A drone's tail slides off for transport. This part ends each of the two tail tubes and receives the tail's foot. All distances run rearward from the tube's end.

- Tube: carbon, 20 mm outside, 18 mm inside.
- Tail foot: plastic, 24 mm outside; its mouth is at 30 mm. Its bore is 19.2 mm across and 47 mm deep.
- An M4 screw enters through the foot's side at 54 mm and locks it. It is undone at each transport.
- A round electrical socket, 12 mm across and 14 mm long, sits in the part's rear end. Its leads, a bundle under 6 mm, run on into the tube.

Air load on the tail panel bends the joint with 2 N m, and could twist it with 5 N m. Rain gets in. We need 120 a year.

The lock screw is undone often, so its thread must be in metal. Aluminium is light, turns quickly, and is anodised all over, about 0.01 mm thick, because it sits in carbon and wet. It must not be painted on the spigot: paint would fill the glue gap, which is only 0.05 mm a side, and the bond would hold no better than the paint.

A spigot 17.9 mm across and 25 mm long is bonded in the tube. A cone then widens to a 24 mm collar, flush with the foot, whose rear face stops it at 30 mm. The foot slides over a 19 mm plug, 45 mm long with a chamfered end.

The part is bored 12 mm to save weight and hold the socket. Only from 47 to 61 mm does the bore narrow to 7 mm. That leaves 6 mm of wall for the M4 thread, and still passes the leads.

Bending gives about 4.5 MPa in the spigot. A twist of 5 N m shears the screw with 5 / 0.0095 = 530 N, or about 60 MPa.

The model, in CadQuery:

```python
"""Tail plug. The tail's foot slides over it, and is screwed to it where its wall is thick. It is bonded in the tail tube in a jig that sets the tapped hole's angle. z runs aft."""

import cadquery as cq

TUBE_D, TUBE_BORE, TUBE_TO, COLLAR_D, COLLAR_L, PLUG_IN, PLUG_OUT, PLUG_BORE, LOCK_Y = 20, 18, 742, 24, 30, 25, 45, 12, 796
PLUG_D = 19
PLUG_WAY = 7
TAIL_SOCKET_L = 14


def turned(profile):
    """Revolves (radius, z) corners about z."""
    return cq.Workplane("XZ").polyline(profile).close().revolve(360, (0, 0), (0, 1))


end, inner, seat, lock = COLLAR_L + PLUG_OUT, TUBE_BORE / 2 - 0.05, PLUG_D / 2, LOCK_Y - TUBE_TO
front, back = 2 * lock - end + TAIL_SOCKET_L, end - TAIL_SOCKET_L
part = turned([(PLUG_BORE / 2, -PLUG_IN), (inner - 0.5, -PLUG_IN), (inner, 0.5 - PLUG_IN), (inner, 0), (TUBE_D / 2, 0), (COLLAR_D / 2, 12), (COLLAR_D / 2, COLLAR_L), (seat, COLLAR_L),
               (seat, end - 1), (seat - 1, end), (PLUG_BORE / 2, end), (PLUG_BORE / 2, back), (PLUG_WAY / 2, back), (PLUG_WAY / 2, front), (PLUG_BORE / 2, front)])
tapped_hole = cq.Workplane("YZ", origin=(0, 0, lock)).circle(4 / 2).extrude(-COLLAR_D / 2)

result = part.cut(tapped_hole)
```
